- Needed: 100 a year, one for each survey aircraft.
- It carries a removable hatch in the top of the pod and stiffens the opening's edge.
- The shell is formed polycarbonate, 1.2 mm thick. Its opening is 200 x 134 mm with 18 mm corners, and its crown falls from 90 to 86 mm above the boom's axis along the opening.
- The hatch is 1.2 mm thick and lies flush with the shell. On its centreline, 10 mm in from the opening's front and rear edges, it has two round bosses, 10 mm across, that reach 3.6 mm below the outer face.
- Each boss passes an M3 x 6 screw whose head seats 2 mm below the outer face.
- Suction lifts the hatch with 14 N, 7 N at each screw. The screws are undone at every rigging.
- Avionics up to 85 x 45 mm must pass through.

Screws that are undone this often need metal threads, and 1.2 mm polycarbonate cannot hold any. So a separate frame is bonded under the opening. It is a ring 14 mm wide and 1.5 mm thick: 7 mm lies under the shell for the glue and 7 mm reaches inward as the hatch's seat. The clear way through is still 186 x 120 mm, and 164 mm long on the centreline, between the screws' wells.

The ring follows the shell's curve 0.15 mm below its inner face, which is the glue line. At each screw it dips into a well 12.6 mm across, so that the 10 mm boss has play and lands 3.6 mm down. Below the well a 9 mm post holds an M3 insert, 5 mm long, in a bore with a chamfered mouth. The screw's tip reaches 8 mm below the outer face and so engages 4.4 mm of thread.

Sintered PA12 follows the double curve without tooling and takes inserts melted in.

CAD program (CadQuery, mm):

```python
"""Centre ledge."""

import math
import cadquery as cq

SIDES = (1, -1)  # right, left
BOND = 0.15
LEAD_IN = 0.4
M3_INSERT = (3, 4, 5)  # thread, outside, length
POD = [(40, 29, 55, 0, 2, 2, 28), (50, 43, 63, -21, 2.2, 2.2, 26), (85, 61, 78, -52, 2.5, 2.4, 20), (140, 75, 87, -73, 2.8, 2.6, 10),
       (206, 83, 91, -80, 3, 2.7, 0), (300, 89, 92, -86, 3.1, 2.8, 0), (415, 91, 91, -108, 3.2, 3, 0), (560, 88, 88, -128, 3.2, 3.2, 0),
       (700, 85, 86, -133, 3.2, 3.4, 0), (772, 83, 82, -126, 3.2, 3.3, 0), (830, 76, 77, -97, 3.1, 3, 0), (870, 71, 73, -79, 3.1, 2.8, 0),
       (970, 55, 57, -56, 2.8, 2.6, 0), (1050, 35, 37, -36, 2.4, 2.3, 0), (1106, 20, 20, -20, 2, 2, 0)]
SEAM_X = 206
POD_END = POD[-1][0]
POD_WALL = 1.2
DRAFT = 3
POD_STATIONS = tuple(range(SEAM_X, POD_END + 1, 25))
HATCH = (486, 686, 67, 18)  # front, rear, half width, corner radius
LEDGE = 7
LEDGE_WALL = 1.5
LEDGE_FOOT = 52
HATCH_SCREW = 10
HATCH_FOOT = 3.6


def sin(angle):
    return math.sin(math.radians(angle))


def cos(angle):
    return math.cos(math.radians(angle))


def tan(angle):
    return math.tan(math.radians(angle))


def boss(place, d, z0, z1):
    """A round feature along z of the place."""
    return cq.Workplane(place).workplane(offset=z0).circle(d / 2).extrude(z1 - z0)


def mouth(place, d, z):
    """The lead-in of a bore that opens upward at z."""
    cone = cq.Solid.makeCone(d / 2, d / 2 + 2 * LEAD_IN, 2 * LEAD_IN, pnt=cq.Vector(0, 0, z - LEAD_IN))
    return cq.Workplane(obj=cone.moved(cq.Location(place)))


def last_at(values, x):
    """The index of the last of the rising values that is not above x."""
    return sum(v <= x for v in values) - 1


def through(rows, x):
    """The row at x, on curves that pass through the rows and never overshoot them."""
    k = min(max(last_at([r[0] for r in rows], x), 0), len(rows) - 2)
    rates = [[(v - u) / (b[0] - a[0]) for u, v in zip(a, b)] for a, b in zip(rows, rows[1:])]
    slopes = [rates[0], *([2 * p * q / (p + q) if p * q > 0 else 0 for p, q in zip(a, b)] for a, b in zip(rates, rates[1:])), rates[-1]]
    h = rows[k + 1][0] - rows[k][0]
    t = (x - rows[k][0]) / h
    return [(1 + 2 * t) * (1 - t) ** 2 * a + t * (1 - t) ** 2 * h * p + t * t * (3 - 2 * t) * b + t * t * (t - 1) * h * q
            for a, b, p, q in zip(rows[k], rows[k + 1], slopes[k], slopes[k + 1])]


def pod_arch(x, inset):
    """The upper half of the section at x, inset under the skin; drawn right to left."""
    row, ahead, behind = (through(POD, x + step) for step in (0, -1, 1))
    half, high = (row[i] - inset * math.hypot(1, (behind[i] - ahead[i]) / 2) for i in (1, 2))
    power = row[4]
    lean = tan(DRAFT) * high
    turns = [k * 0.9 for k in range(201)]
    rise = [sin(t) ** (2 / power) if 0 < k < 200 else 0 for k, t in enumerate(turns)]
    fine = [((half - lean * r) * math.copysign(abs(cos(t)) ** (2 / power), cos(t)), high * r) for t, r in zip(turns, rise)]
    run = [0]
    for a, b in zip(fine, fine[1:]):
        run.append(run[-1] + math.dist(a, b))
    spots = [(last_at(run, s := run[-1] * k / 12), s) for k in range(1, 12)]
    points = [fine[0], *([u + (v - u) * (s - run[i]) / (run[i + 1] - run[i]) for u, v in zip(fine[i], fine[i + 1])] for i, s in spots), fine[-1]]
    ways = [cq.Vector(0, -lean, way * high).normalized() * (run[-1] / 12) for way in SIDES]
    return cq.Edge.makeSpline([cq.Vector(x, *p) for p in points], tangents=ways, parameters=list(range(13)), scale=False)


def pod_skin(outer, inner):
    """A half shell between two depths under the skin."""
    sections = []
    for x in POD_STATIONS:
        a, b = pod_arch(x, outer), pod_arch(x, inner)
        rims = cq.Edge.makeLine(a.endPoint(), b.endPoint()), cq.Edge.makeLine(b.startPoint(), a.startPoint())
        sections.append(cq.Wire.assembleEdges([a, rims[0], b, rims[1]]))
    return cq.Workplane(obj=cq.Solid.makeLoft(sections))


def on_crown(x):
    """The place on the pod's top line, with z out of the skin."""
    ahead, z, behind = (through(POD, x + step)[2] for step in (-1, 0, 1))
    return cq.Plane(origin=(x, 0, z), xDir=(0, 1, 0), normal=(ahead - behind, 0, 2))


def hatch_room(grow=0):
    """The prism that a hatch's outline cuts from the pod."""
    front, rear, wide, radius = HATCH
    return (
        cq.Workplane("XY", origin=((front + rear) / 2, 0, LEDGE_FOOT))
        .box(rear - front + 2 * grow, 2 * (wide + grow), 100, centered=(True, True, False))
        .edges("|Z")
        .fillet(radius + grow)
    )


frame = (
    pod_skin(POD_WALL + BOND, POD_WALL + BOND + LEDGE_WALL)
    .intersect(hatch_room(LEDGE))
    .cut(hatch_room(-LEDGE))
)

for place in (on_crown(HATCH[0] + HATCH_SCREW), on_crown(HATCH[1] - HATCH_SCREW)):
    frame = (
        frame
        .union(boss(place, 16, -HATCH_FOOT - 1.5, -POD_WALL - 0.9))
        .union(boss(place, 9, -HATCH_FOOT - 7, -HATCH_FOOT))
        .cut(boss(place, 12.6, -HATCH_FOOT, 0))
        .cut(boss(place, M3_INSERT[1], -HATCH_FOOT - 7, 0))
        .cut(mouth(place, M3_INSERT[1], -HATCH_FOOT))
    )

result = frame
```
